- Job: turn a gripper piston's 14.7 mm rise into 10 mm of outward travel at two opposite jaws, and pull them shut again.
- Heights from the stem's lower end, piston down.
- Piston: 20 mm pilot, 3 deep; an M10 bolt reaches up to height 15.
- Guide: 20 mm bore with a lip seal; its top is at 32.7.
- Jaws: each has two lips, 5 mm thick and 6.4 apart, leaning inward 35° from the axis. Their outer faces cross height 39, the jaw's sole, at 17 mm from the axis and end at 54. Behind them is an undercut 18 wide and 5.5 deep.
- Body slot around the head: 60 × 17.2.
- Cover: underside at 58, so 43.3 with the piston up.
- Load at 0.6 MPa: 2,310 N up, 2,120 N down, shared by both jaws.
- Greased, −10 to 60 °C; 3,000 a year.

The cam must push and pull, so a plain wedge won't do. Each end of its head is a T-rib that hooks behind the jaw's lips.

The head fits between guide and cover: 10 mm high, from 33 to 43, with 0.3 mm spare at either end of the stroke. It is 16 mm wide and 52 mm long. The ribs are 4.9 mm thick on a 5.4 mm web, and the 5.25 mm grooves give the lips 0.25 mm of play. Flared groove mouths help the lips in at assembly.

With the piston down only 4 mm of rib is engaged, or 47 mm² a jaw. Half the 2,120 N pull gives 1,060/sin 35° = 1,850 N, so 39 MPa on sliding faces. That needs hardened steel: C45, drop forged, turned, milled, induction hardened, ground on stem and grooves, then blackened.

The stem is 19.94 mm in its 20 mm guide. A round relief eases the corner under the head.

The model, in FreeCAD:

```python
"""Wedge cam."""

import FreeCAD as App
import Part
from FreeCAD import Vector
from math import cos, radians, sqrt, tan

BODY_H = 80
CHAMFER = 0.5
EDGE_BREAK = 0.2
SLOT_Z = 60
TEE_W = 27
BORE = 70                                   # the cylinder's; here it only sizes the cut at the head's sides
RING_MARGIN = 4.5                           # DIN 472 edge margin n, at the ring that holds the cylinder's cap
RING_T = 2.5
LEAD_IN, LEAD_IN_LENGTH = 0.5, 1.5          # for the seals
CAP_H = 7.5
WELL_DEPTH = 9
RIM_Z, RIM_H = 10.5, 16                     # the piston's rim: where it starts, and its height
DISH_DEPTH = 8
PILOT_DEPTH = 3                             # takes the cam's stem
BOLT_D = 10
STEM_D, STEM_PLAY, STEM_THREAD_DEPTH = 20, 0.06, 17.5        # the anodising in the guide's bore leaves 0.035 of this play
JAW_STROKE = 10
RELIEF_DEPTH = 0.3
ROOT_R = 0.5                                # in the inside corners of jaws and cam, against cracks
RAMP_ANGLE, HOOK_X = 35, 17                 # from the axis; where the hook face leaves the sole
LIP_T = 5
NECK_W = 6.4
RIB_T, RIB_W = 5, 16
RAMP_PLAY, RIB_GAP = 0.25, 0.5              # play of a lip in its groove; room for grease at back and web
STEM_RELIEF_R = 1                           # round run-out under the head
HEAD_D, HEAD_H, HEAD_GAP = 52, 10, 0.3      # the gap is left at both ends of the stroke
COVER_T = 1
THREADS = {5: (0.8, 4.2), 6: (1, 5), 8: (1.25, 6.8), 10: (1.5, 8.5)}
DRILL_POINT, RUN_OUT = 140, 2.2             # point angle; pitches drilled past a thread
WEDGE_RATIO = tan(radians(RAMP_ANGLE))
LOST_MOTION = RAMP_PLAY / cos(radians(RAMP_ANGLE))
PISTON_STROKE = round((JAW_STROKE + LOST_MOTION) / WEDGE_RATIO, 1)
CAP_Z = RING_MARGIN + RING_T
PISTON_Z, PISTON_H = CAP_Z + CAP_H - WELL_DEPTH, RIM_Z + RIM_H
DISH_Z = PISTON_H - DISH_DEPTH
PILOT_Z = DISH_Z - PILOT_DEPTH
SEAT_Z = BODY_H - COVER_T
CAM_Z = PISTON_Z + PILOT_Z
CAM_H = SEAT_Z - HEAD_GAP - PISTON_STROKE - CAM_Z
STEM_L = CAM_H - HEAD_H
CAM_RAMP_Z = SLOT_Z - CAM_Z
WEB_W = NECK_W - 2 * RIB_GAP


def drill_depth(depth, pitch):
    """Depth of a tap drill's full diameter under a thread."""
    return depth + RUN_OUT * pitch


def point_length(d):
    return d / 2 / tan(radians(DRILL_POINT / 2))


def turned(profile):
    """A solid of revolution about Z from (r, z) points."""
    points = [Vector(x, 0, z) for x, z in profile]
    face = Part.Face(Part.makePolygon(points + points[:1]))
    return face.revolve(Vector(0, 0, 0), Vector(0, 0, 1), 360)


def tapped_hole(d, depth, pitch, drill):
    """A blind tapped hole down from z = 0, with its chamfer and tap drill."""
    floor = -drill_depth(depth, pitch)
    return turned([(0, 0), (0, floor - point_length(drill)), (drill / 2, floor), (drill / 2, -depth),
                   (d / 2, -depth), (d / 2, -EDGE_BREAK), (d / 2 + EDGE_BREAK, 0)])


def ramp_plane(z):
    """Square to the right-hand ramp, for a sole at z: x points out of the jaw's hook face, z up the slope."""
    return App.Placement(Vector(HOOK_X, 0, z), App.Rotation(Vector(0, 1, 0), -RAMP_ANGLE))


def cam_ramp_x(offset, z):
    """On the cam: x at height z of the face that lies offset outward of the right-hand jaw's hook face."""
    return HOOK_X + (CAM_RAMP_Z - z) * WEDGE_RATIO + offset / cos(radians(RAMP_ANGLE))


def groove_mouth():
    """The (x, z) corners of the lead-in where a groove of the cam leaves the underside of its head."""
    inner = cam_ramp_x(-LIP_T - RAMP_PLAY / 2, STEM_L + 2 * CHAMFER)
    return [(inner, STEM_L), (cam_ramp_x(RAMP_PLAY / 2, STEM_L) + CHAMFER, STEM_L),
            (cam_ramp_x(RAMP_PLAY / 2, STEM_L + CHAMFER), STEM_L + CHAMFER), (inner, STEM_L + 2 * CHAMFER)]


r = (STEM_D - STEM_PLAY) / 2
bolt_hole = tapped_hole(BOLT_D, STEM_THREAD_DEPTH, *THREADS[BOLT_D])

# turned blank: stem with a lead-in for the rod seal, round relief, head
relief_r, relief_z = r - RELIEF_DEPTH + STEM_RELIEF_R, STEM_L - STEM_RELIEF_R
relief_start = Vector(r, 0, relief_z - sqrt(STEM_RELIEF_R ** 2 - (relief_r - r) ** 2))
relief_end = Vector(relief_r, 0, STEM_L)
outline = Part.makePolygon([relief_end, Vector(HEAD_D / 2, 0, STEM_L), Vector(HEAD_D / 2, 0, CAM_H),
                            Vector(0, 0, CAM_H), Vector(0, 0, 0), Vector(r - LEAD_IN, 0, 0),
                            Vector(r, 0, LEAD_IN_LENGTH), relief_start])
relief = Part.Arc(relief_start, Vector(relief_r - STEM_RELIEF_R, 0, relief_z), relief_end).toShape()
blank = Part.Face(Part.Wire(outline.Edges + [relief]))
cam = blank.revolve(Vector(0, 0, 0), Vector(0, 0, 1), 360)

# sides of the head
side_w = (BORE - RIB_W) / 2
for y in (-BORE / 2, RIB_W / 2):
    cam = cam.cut(Part.makeBox(BORE, side_w, CAM_H, Vector(-BORE / 2, y, relief_z)))

# at each end the rib's slanted back, and two grooves for a jaw's lips, flared where these enter
groove_w = LIP_T + RAMP_PLAY
for angle in (0, 180):
    turn = App.Placement(Vector(0, 0, 0), App.Rotation(Vector(0, 0, 1), angle))
    matrix = (turn * ramp_plane(CAM_RAMP_Z)).toMatrix()
    back = Part.makeBox(HEAD_H, TEE_W, 2 * HEAD_D, Vector(RIB_T, -TEE_W / 2, -HEAD_D))
    cam = cam.cut(back.transformed(matrix))
    for y in (-WEB_W / 2 - RIB_W, WEB_W / 2):
        groove = Part.makeBox(groove_w, RIB_W, 2 * HEAD_D, Vector(-LIP_T / 2 - groove_w / 2, y, -HEAD_D))
        groove = groove.makeFillet(ROOT_R, [e for e in groove.Edges if e.BoundBox.ZLength > HEAD_D])
        cam = cam.cut(groove.transformed(matrix))
for way in (1, -1):
    for end in (1, -1):
        points = [Vector(end * x, way * (WEB_W / 2 + EDGE_BREAK), z) for x, z in groove_mouth()]
        mouth = Part.Face(Part.makePolygon(points + points[:1]))
        cam = cam.cut(mouth.extrude(Vector(0, way * RIB_W, 0)))
cam = cam.cut(bolt_hole.rotated(Vector(0, 0, 0), Vector(1, 0, 0), 180))

result = cam.removeSplitter()
Part.show(result)
```
